This arm carries a rear motor of a 1.5 kg camera quadcopter, and one part number must serve left and right, 3,000 a year. Measured in mm from the middle of the board stack, x to the right and y aft, the right-hand motor axis is at (150, 167.5); two plates clamp the root from above and below, with M3 screws at (10, 39) and (33, 46.5), and a third M3 screw at (15.25, 15.25) holds the boards and may only be slackened while the arm is drawn out to the right, so the root must stay right of x = 0 and behind y = 0. The motor has four M3 screws on a 16 or 19 mm circle, a 5 mm shaft clip underneath and a 34 mm bell that shouldn't be the first thing hit from behind; it pulls up with 25 N, may rise 3 mm at most, and flies over damp grass and stones.

Stiffness decides the section. The outer screw is 168 mm from the motor, so a 13.5 × 6 mm shank in aluminium rises 25 × 168³ / (3 × 71,000 × 243) = 2.3 mm; at 5 mm thick it would be 4.0 mm. I rout it from 7075-T6 plate, whose high yield helps in a crash, and anodise it against the damp.

Both faces are alike, so the arm turns over for the left side. The board screw sits in a 3.2 mm slot that opens toward the centre line: with the other two screws out, the arm slides off it. The root spreads out between the plates, and a window there saves mass where the plates carry along.

At the motor, four radial slots cover both screw circles and a 6.5 mm hole clears the shaft clip. A horn on the pad reaches about 18 mm aft of the axis, just beyond the bell's 17 mm. All outer edges have a 0.4 mm chamfer.

The part in build123d (millimetres):

```python
"""Rear arm, as on the right, about its motor axis: +x points outward along the arm, z = 0 is at mid-thickness.
The motor, root, window and screw places are given from the middle of the board stack, and on_arm brings them over."""

import math
from build123d import *

ARM_T = 6
CORNER_R, POCKET_R = 1.6, 2.1  # a little over the 3 and 4 mm router bits
EDGE = 0.4  # chamfer on the arms and plates
M3_CLEAR = 3.2
FRONT_SPAN, REAR_SPAN, ROW_GAP = 360, 300, 235
FRONT_MOTOR = (FRONT_SPAN / 2, -67.5)
REAR_MOTOR = (REAR_SPAN / 2, FRONT_MOTOR[1] + ROW_GAP)
REAR_SWEEP = 46
SHANK_W = 13.5
MOTOR_CIRCLES = (16, 19)  # four M3 of a 22xx to 28xx outrunner
SHAFT_HOLE_D = 6.5
MOTOR_PAD = [(-15.5, -SHANK_W / 2, 6), (-7.8, -11, 3), (7.3, -11, 3), (11, -6.4, 3), (11.3, 1.6, 3.5),
             (17.6, 8.4, 1.6), (13.5, 11, 3), (-7.8, 11, 3), (-15.5, SHANK_W / 2, 6)]  # about the motor, +x outward, the horn at +y
FORK_L = 12  # slot for the stack screw, open toward the centre line so that the arm draws out sideways
REAR_ROOT = [(40.5, 39.5), (27.3, 30), (27, 22, 3), (19.3, 9.5), (10.5, 9.5), (9, 20), (0.1, 24), (0.1, 42, 0.8),
             (4, 42), (6, 45.5), (14, 45.5, 3), (21.5, 44.5, 2)]  # between the plates
REAR_HOLLOW = [(2.1, 25.3), (10.8, 21.5), (12, 19.3), (22, 19.3), (23.2, 23), (23.2, 34), (17.5, 40), (14.2, 40),
               (14.2, 35), (2.1, 35)]  # window, for mass
REAR_SHANK_L = (165, 164)
STACK = 30.5  # flight controller pattern, M3
MID_POST = (10, 39)
REAR_BOLT = (33, 46.5)


def outline(corners, radius=CORNER_R):
    """A polygon with rounded corners."""
    with BuildSketch() as sketch:
        Polygon(*[c[:2] for c in corners], align=None)
        radii = {c[:2]: c[2] if len(c) > 2 else radius for c in corners}
        for r in sorted(set(radii.values()) - {0}):
            fillet([v for v in sketch.vertices() if any(math.dist((v.X, v.Y), at) < 1e-4 for at in radii if radii[at] == r)], r)
    return sketch.sketch


def level(z):
    return Plane.XY.offset(z)


def rim(part, end):
    """The outer edges of a plate's top (-1) or underside (0)."""
    return part.faces().sort_by(Axis.Z)[end].outer_wire().edges()


def arm_place(motor, sweep):
    return Location((*motor, 0), sweep)


def on_arm(corners, motor, sweep):
    """Corners of the body, as seen from an arm's motor."""
    plane = Plane(arm_place(motor, sweep))
    return [(*tuple(plane.to_local_coords(Vector(x, y)))[:2], *r) for x, y, *r in corners]


def motor_slots(width):
    inner, outer = MOTOR_CIRCLES
    with BuildSketch() as sketch:
        with PolarLocations((inner + outer) / 4, 4, start_angle=45):
            SlotCenterToCenter((outer - inner) / 2, width)
    return sketch.sketch


def motor_pad(hand):
    return [(x, hand * y, r) for x, y, r in MOTOR_PAD][::hand]


motor = REAR_MOTOR
sweep = REAR_SWEEP
hand = 1
root = REAR_ROOT
lengths = REAR_SHANK_L
screws = [MID_POST, REAR_BOLT]
fork = (STACK / 2, STACK / 2)
hollow = REAR_HOLLOW
web = 0

shank = [(-lengths[0], SHANK_W / 2, 2), *reversed(on_arm(root, motor, sweep)), (-lengths[1], -SHANK_W / 2)]
with BuildPart() as arm:
    with BuildSketch():
        add(outline(motor_pad(hand) + shank))
        with Locations(on_arm([(fork[0] - FORK_L / 2, fork[1])], motor, sweep)):
            SlotCenterToCenter(FORK_L, M3_CLEAR, rotation=-sweep, mode=Mode.SUBTRACT)
    extrude(amount=ARM_T / 2, both=True)
    chamfer(rim(arm.part, 0) + rim(arm.part, -1), EDGE)
    with BuildSketch():
        add(motor_slots(M3_CLEAR))
        Circle(SHAFT_HOLE_D / 2)
        with Locations(on_arm(screws, motor, sweep)):
            Circle(M3_CLEAR / 2)
    extrude(amount=ARM_T, both=True, mode=Mode.SUBTRACT)
    with BuildSketch(level(web / 2), level(-ARM_T / 2)):
        add(outline(on_arm(hollow, motor, sweep), POCKET_R))
    extrude(amount=(ARM_T - web) / 2, mode=Mode.SUBTRACT)

result = arm.part
```
